Solder pins under a servo's circuit board end 0.9 mm above the bare metal floor of the case. The board runs at up to 8.4 V, and vibration or a stray solder tip must not short it to the case. Please design the insulation for that floor.

The floor is a slot shape with end radii of 4.85 mm, centred at y = ±5.65 mm. A thermal pad, 7 mm across by 2.4 mm along y with 0.5 mm corners, is centred at y = 4.85 and has to touch the metal itself. The insulation is stuck down before the pad goes in. The case may reach about 100 C for short times. Quantity: 2,000 a year.

With 0.9 mm of air already there, the layer only has to stop an accidental touch at 8.4 V. A PET film 0.1 mm thick does that and takes almost none of the gap. Short spells near 100 C are far below its melting point.

The outline repeats the floor with end radii of 4.7 mm, so it lies flat with 0.15 mm to spare all round and does not ride up the wall.

A window of 7.2 x 2.6 mm leaves 0.1 mm round the thermal pad, which then sits on bare metal. Film under the pad would add resistance just where the heat leaves. Outline and window are blanked from strip with a steel-rule die, a cheap tool for a flat shape.

The model, in FreeCAD:

```python
"""Insulating film."""

import FreeCAD as App
import Part
from FreeCAD import Vector

ROOM_Y = 5.65
PIN_PLAY = 0.2
FILM_R, FILM_T = 4.7, 0.1
PAD_Y = 4.85
PAD_W = 7
PAD_L = 2.4
PAD_R = 0.5


def oval(r, start=-ROOM_Y, end=ROOM_Y):
    outline = [
        Part.LineSegment(Vector(r, start, 0), Vector(r, end, 0)),
        Part.Arc(Vector(r, end, 0), Vector(0, end + r, 0), Vector(-r, end, 0)),
        Part.LineSegment(Vector(-r, end, 0), Vector(-r, start, 0)),
        Part.Arc(Vector(-r, start, 0), Vector(0, start - r, 0), Vector(r, start, 0)),
    ]
    return Part.Face(Part.Wire([c.toShape() for c in outline]))


film = oval(FILM_R).extrude(Vector(0, 0, FILM_T))

width, length = PAD_W + PIN_PLAY, PAD_L + PIN_PLAY
pad = Part.makeBox(width, length, FILM_T, Vector(-width / 2, PAD_Y - length / 2, 0))
pad = pad.makeFillet(PAD_R, [e for e in pad.Edges if abs(e.Length - FILM_T) < 1e-6])
film = film.cut(pad)

result = film
Part.show(result)
```
